Eight hooks swing together under a row of cartons, and this shaft turns them. It runs in two bearing inserts with a 20 mm bore, 234 mm to either side of its middle. The hooks are 8 mm thick and stand every 78 mm from −273 to 273 mm; each is held by a 4 mm cross pin, all in one plane. At the middle an air cylinder acts on a 12 mm thick lever, held by a 6 mm cross pin that stands 57° from the hooks' pins. The cylinder pushes with 750 N and gives 38 N m; the hooks together carry 540 N. The clamp works for two shifts a day, and 300 shafts are needed a year.

Two hooks sit outside the bearings, so everything has to slide on from the ends. A plain 20 mm bar allows that, and it needs only sawing to 576 mm, chamfering, cross-drilling and deburring. That leaves 11 mm beyond the outer hooks. The hooks and the lever slide on with only 0.04 mm of play, and like the bearing inserts they would catch on a sawn edge or a burr. So each end has a chamfer of 1 mm, and the pin holes' edges are deburred before anything slides on.

The middle is the critical place. The cylinder bends the shaft there with 750 × 468 / 4 = 88 N m and the hooks' load adds about 21, some 140 MPa in the solid bar. The 6 mm pin hole halves the section's strength in its worst plane, which makes about 280 MPa. At the hole's edge it rises to about 500 MPa, and it comes and goes with every grip: 250 ± 250 MPa. In two shifts a day that would crack a plain carbon steel, so I choose 42CrMo4, quenched and tempered to at least 1000 MPa. With a machined surface it bears about ±360 MPa without a mean stress, and 360 × (1 − 250/1000) = ±270 MPa with this one. So it holds, though narrowly in the worst plane; the cylinder's push stands 39° off that, which eases the stress by about a fifth. Torsion, 19 N m to either side, adds little.

The pin holes are reamed through, eight of 4 mm in one line and one of 6 mm at −57°. The holes alone fix the angle between hooks and lever, so nothing needs setting at assembly.

The part in CadQuery (millimetres):

```python
"""Hook shaft."""

import cadquery as cq

SHAFT_D = 20
HOOKS = [78 * k - 273 for k in range(8)]
HOOK_PIN = (4, 32)
LEVER_DROP = 33
LEVER_DOWEL = (6, 38)

# hooks, lever and bearing inserts slide on over the chamfers
shaft = (
    cq.Workplane("XY", origin=(0, 0, HOOKS[0] - 15))
    .circle(SHAFT_D / 2)
    .extrude(HOOKS[-1] - HOOKS[0] + 30)
    .faces("<Z or >Z")
    .edges()
    .chamfer(1)
)

# The holes' edges are deburred, since hooks and lever pass over them
hook_holes = (
    cq.Workplane("YZ")
    .pushPoints([(0, z) for z in HOOKS])
    .circle(HOOK_PIN[0] / 2)
    .extrude(SHAFT_D, both=True)
)
lever_hole = (
    cq.Workplane("YZ")
    .circle(LEVER_DOWEL[0] / 2)
    .extrude(SHAFT_D, both=True)
    .rotate((0, 0, 0), (0, 0, 1), LEVER_DROP - 90)
)

result = shaft.cut(hook_holes).cut(lever_hole)
```
